This guard shields a robot's shoulder motor from knocks at its free end and along its rear side. Take the motor's axis and its mounting face as datum: the motor is 180 mm square and stands 200 mm out from the face, and three M6 threads in that face lie 116 mm behind the axis, at its height and 36 mm above and below. Two lead sockets point downward, 126 and 172 mm from the face, and their leads, up to 14 mm thick, must leave toward the rear, 50 to 100 mm below the axis. Spatter falls on it, and the motor needs air. The quantity is 300 a year.

One sheet with two bends covers both sides and leaves the rest open to the air. It is 4 mm S235, laser cut, folded and powder-coated, which needs no tooling of its own at 300 a year.

The foot turns away from the motor, so a key reaches its three 7 mm holes. The side wall passes 3 mm behind the motor's flange. The end panel's inner face is 212 mm from the mounting face, 12 mm clear of the motor. The sheet reaches from 95 mm above the axis to 180 mm below it, past the sockets. An 80 x 56 mm window with 12 mm corners, 108 to 188 mm from the face, lets both leads out to the rear and takes a rubber edge strip.

CAD program (FreeCAD, mm):

```python
"""Motor guard, drawn in the robot's frame: x forward, z up.

The motor's axis lies along y at x = 145, z = 540; its mounting face is at y = 80, and the motor stands toward +y.
"""

import FreeCAD as App
import Part
from FreeCAD import Vector

SHOULDER_X, SHOULDER_Z = 145, 540
L_MOTOR_Y = 80
GUARD_X, GUARD_Y, GUARD_Z, GUARD_T = (18, 50, 190, 206), 294, (360, 475, 635), 4
GUARD_WINDOW, GUARD_WINDOW_AT = (80, 56, 12), (228, 464)
GUARD_HOLES = [(-116, v) for v in (-36, 0, 36)]


def prism(points, direction):
    """A solid from a closed outline through 3D points."""
    return Part.Face(Part.makePolygon([*points, points[0]])).extrude(direction)


def upright_edges(shape, points):
    """The edges along z that stand at the points (x, y)."""
    return [e for e in shape.Edges
            if e.BoundBox.ZLength > 1
            and any(abs(e.CenterOfMass.x - x) < 0.01 and abs(e.CenterOfMass.y - y) < 0.01 for x, y in points)]


back, web, step, front = GUARD_X
low, waist, top = GUARD_Z
half = GUARD_T / 2

# Sheet bent at right angles, with an inside radius of one thickness
left, right = web - half, web + half
inner, outer = GUARD_Y - half, GUARD_Y + half
seat = L_MOTOR_Y + GUARD_T
profile = [(back, L_MOTOR_Y), (right, L_MOTOR_Y), (right, inner), (front, inner),
           (front, outer), (left, outer), (left, seat), (back, seat)]
guard = prism([Vector(x, y, low) for x, y in profile], Vector(0, 0, top - low))
guard = guard.makeFillet(GUARD_T, upright_edges(guard, [(left, seat), (right, inner)]))
guard = guard.makeFillet(2 * GUARD_T, upright_edges(guard, [(right, L_MOTOR_Y), (left, outer)]))

notch = prism([Vector(x, GUARD_Y + 5, z) for x, z in
               ((step, low), (front, low), (front, waist + 16), (step, waist))], Vector(0, -10, 0))

w, h, r = GUARD_WINDOW
y, z = GUARD_WINDOW_AT
window = Part.makeBox(10, w, h, Vector(web - 5, y - w / 2, z - h / 2))
window = window.makeFillet(r, [e for e in window.Edges if e.BoundBox.XLength > 9])

holes = [Part.makeCylinder(7 / 2, GUARD_T, Vector(SHOULDER_X + u, L_MOTOR_Y, SHOULDER_Z + v), Vector(0, 1, 0))
         for u, v in GUARD_HOLES]

result = guard.cut([notch, window, *holes])
Part.show(result)
```
